A hinged cover keeps rain and spray off the AC face of a vehicle's charging inlet. Measure from the AC axis in the mating face, z outward, in mm.

1. It stops on the housing's round rim, 46 to 50 across, at z = 0.
2. It turns on an upright 2.5 pin at x = -31.5, z = -4, between lugs 19.6 apart. At 98° open it meets a wall edge at x = -35.3, z = -8.
3. A 4 mm ball behind the pin, pushed outward with 5 N, is there to hold it open.
4. An upright 2.5 bar at x = +31.5, z = -4, is there to hold it shut.
5. A finger opens it with 5 to 30 N, dry or damp.
6. Its rubber cup, 38.4 across, has a 2.9 floor and three 4 mm studs with 2.8 necks at (13, 0) and (-6.5, ±11.3).
7. The DC cover below, top at z = 3.5 and edge 29 from the axis, must shut first.
8. Nothing stands beyond z = 11.
9. Outdoors, -30 to +50 °C; 20,000 a year.

The cover has to snap shut, release under a finger and stay open, so most of its shape is in the hook and the knuckle. It is injection moulded in unfilled PA6, because the hook must bend at every closing.

- **Hook:** an arm 9 mm wide and 1.4 mm thick carries a barb that reaches 1.25 mm behind the bar. Its 30° face cams it off when the tab is pulled. An arm 1.1 mm thick would let go at an estimated 6 to 9 N dry but about 4 N damp, 1 N under the limit. At 1.4 mm the hook is 1.6 to 2 times as stiff, which makes the pull about 6 to 8 N damp and 10 to 18 N dry, within the 5 to 30 N allowed; both are still to be tested. The arm is strained 1.8% at most.
- **Window:** a slot in the lid above the barb lets a blade of the mould form it without a slide.
- **Held open:** a groove in the knuckle faces the ball at 98°, and the ball drops 0.6 mm into it.
- **Order of closing:** a small tab reaches 31.5 mm from the axis, over the DC cover's edge and 0.2 mm above its top.
- **Lid:** 2 mm thick at its border and 2.8 mm over the seal, with a rim and ribs below. The thumb tab reaches 40 mm from the axis.

The part in CadQuery (millimetres):

```python
"""AC cover, shut: origin on the AC axis, 35 mm behind the mating face; y up, z outward."""

from math import radians, sqrt, tan
import cadquery as cq

DRAFT = 0.5
WALL = 2
PLAY = 0.2
FACE = 35  # mating face above the flange: depth of the SAE J1772 groove
HINGE_Z = 31
HINGE_X = 31.5
HINGE_R = 3.4
LUG_GAP = 19.6
HINGE_D = 2.5
HINGE_L = 33
AC_OPEN = 98
AC_COVER_D = 50
AC_COVER_TOP = 40.7
TAB_REACH, TAB_W, LOW_TAB_ANGLE, LOW_TAB_L, LOW_TAB_W = 40, 21, -55, 6.5, 11
GUSSET_Y = 5
ARM_T = 3.8
AC_SEAL_D = 38.4
STUD_D = 4
AC_STUDS = [(13, 0), (-6.5, 11.3), (-6.5, -11.3)]
AC_SEAL_T = 2.9
HOOK_X, HOOK_Z, HOOK_W, HOOK_T, HOOK_BARB, HOOK_WINDOW = HINGE_X + HINGE_D / 2 + 0.05, HINGE_Z - 1.5, 9, 1.4, 1.3, 2
HOOK_SLOPE = 30  # the barb reaches the bar's middle, so that it still catches when damp has swollen the cover
BALL_D, DETENT_DEPTH = 4, 0.6  # a sprung ball in the boss under its knuckle holds the AC cover open
BALL_Z = HINGE_Z - HINGE_R + DETENT_DEPTH - BALL_D / 2


def level(z):
    return cq.Workplane("XY", origin=(0, 0, z))


def rod(d, start, end, taper=DRAFT):
    """A round boss or cored hole: d across at z = start, narrowing toward z = end."""
    height = abs(end - start)
    direction = cq.Vector(0, 0, 1 if end > start else -1)
    return cq.Workplane(
        obj=cq.Solid.makeCone(d / 2, d / 2 - height * tan(radians(taper)), height, cq.Vector(0, 0, start), direction)
    )


def drafted_slab(half, top, y=0):
    """A slab along x, centred on y: 2 * half thick at z = top, thinner below."""
    depth = 15
    low = half - depth * tan(radians(DRAFT))
    return (
        cq.Workplane("YZ")
        .polyline([(y - half, top), (y + half, top), (y + low, top - depth), (y - low, top - depth)])
        .close()
        .extrude(50, both=True)
    )


def hinge_arm(reach, top):
    """Knuckle along y at x = 0, with a cranked, gusseted arm toward +x."""
    half, under = LUG_GAP / 2 - PLAY, top - WALL
    leg = HINGE_R + (under - HINGE_Z) * tan(radians(DRAFT))
    arm = (
        cq.Workplane("XZ")
        .moveTo(-HINGE_R, HINGE_Z)
        .threePointArc((0, HINGE_Z - HINGE_R), (HINGE_R, HINGE_Z))
        .lineTo(leg, under)
        .lineTo(-leg, under)
        .close()
        .extrude(half + 1, both=True)
        .intersect(drafted_slab(half, under))
    )
    gusset = (
        cq.Workplane("XZ")
        .polyline([(HINGE_R - 0.5, HINGE_Z - 0.5), (reach - 3, FACE + PLAY), (reach, FACE + PLAY), (reach, under), (HINGE_R - 0.5, under)])
        .close()
        .extrude(half, both=True)
    )
    for y in (-GUSSET_Y, GUSSET_Y):
        arm = arm.union(gusset.intersect(drafted_slab(WALL / 2, under, y)))
    # the strap runs on over the outside of the lid
    length = leg + reach + 6
    strap = (
        level(under)
        .center(length / 2 - leg, 0)
        .rect(length, 2 * half)
        .extrude(ARM_T, taper=2)
        .edges(">Z")
        .fillet(1)
    )
    # cored from outside
    core = (
        level(under + ARM_T)
        .placeSketch(cq.Sketch().rect(3, 2 * half - 4).vertices().fillet(1))
        .extrude(HINGE_Z + 3 - under - ARM_T, taper=1)
    )
    bore = cq.Workplane("XZ").center(0, HINGE_Z).circle(HINGE_D / 2 + PLAY / 2).extrude(HINGE_L / 2, both=True)
    return arm.union(strap).cut(core).cut(bore)


def hook_window():
    """Its round ends lie clear of the hook's root."""
    return (
        level(AC_COVER_TOP - WALL)
        .center(HOOK_X - HOOK_WINDOW / 2, 0)
        .slot2D(HOOK_W + 1 + HOOK_WINDOW, HOOK_WINDOW, 90)
        .extrude(WALL)
    )


def detent_groove():
    """The place on the AC cover's knuckle that faces the ball when the cover is open."""
    return (
        cq.Workplane("XZ")
        .center(-HINGE_X, BALL_Z)
        .circle(BALL_D / 2)
        .extrude(HINGE_L / 2, both=True)
        .rotate((-HINGE_X, 0, HINGE_Z), (-HINGE_X, 1, HINGE_Z), AC_OPEN)
    )


under, barb, tip = AC_COVER_TOP - WALL, HOOK_X - HOOK_BARB, HOOK_Z - 2

cover = (
    rod(AC_COVER_D, under, FACE, 1)
    .cut(rod(AC_COVER_D - 3.6, FACE, under, 1))
    .union(rod(AC_SEAL_D + 3.6, under, FACE, 1))
    .union(level(under).rect(AC_COVER_D - WALL, WALL).extrude(FACE - under, taper=1))
    .cut(rod(AC_SEAL_D + PLAY, FACE, FACE + AC_SEAL_T, 1))
)

# thumb tab
tab = level(under).box(TAB_REACH, TAB_W, WALL, centered=(False, True, False)).edges("|Z").fillet(4)
# lies over the shut DC cover
low_tab = (
    level(under)
    .center(AC_COVER_D / 2, 0)
    .box(2 * LOW_TAB_L, LOW_TAB_W, WALL, centered=(True, True, False))
    .edges("|Z")
    .fillet(2.5)
    .rotate((0, 0, 0), (0, 0, 1), LOW_TAB_ANGLE)
)
lid = level(under).circle(AC_COVER_D / 2).extrude(WALL).union(tab).union(low_tab).edges(">Z").fillet(0.8)

cover = (
    cover.union(lid)
    .union(hinge_arm(HINGE_X - AC_COVER_D / 2 + 3, AC_COVER_TOP).translate((-HINGE_X, 0, 0)))
    .cut(detent_groove())
)
for x, y in AC_STUDS:
    cover = cover.cut(rod(STUD_D, AC_COVER_TOP, FACE, -DRAFT).translate((x, y, 0)))

# Hook: a long ramp rides over the catch bar, a steeper one lets go under a finger's pull; the tapered arm, stiff enough to hold when damp, is strained 1.8%
hook = (
    cq.Workplane("XZ")
    .moveTo(HOOK_X + HOOK_T + 1, under)
    .lineTo(HOOK_X, under)
    .lineTo(HOOK_X, HOOK_Z + HOOK_BARB * tan(radians(HOOK_SLOPE)))
    .lineTo(barb, HOOK_Z)
    .lineTo(barb, HOOK_Z - 0.3)
    .lineTo(HOOK_X, tip)
    .lineTo(HOOK_X + HOOK_T - 0.3, tip)
    .lineTo(HOOK_X + HOOK_T, under - 1)
    .threePointArc((HOOK_X + HOOK_T + 1 - sqrt(0.5), under - 1 + sqrt(0.5)), (HOOK_X + HOOK_T + 1, under))
    .close()
    .extrude(HOOK_W / 2 + 1, both=True)
    .intersect(drafted_slab(HOOK_W / 2, under))
)
cover = cover.union(hook).cut(hook_window())  # window over the barb

result = cover
```
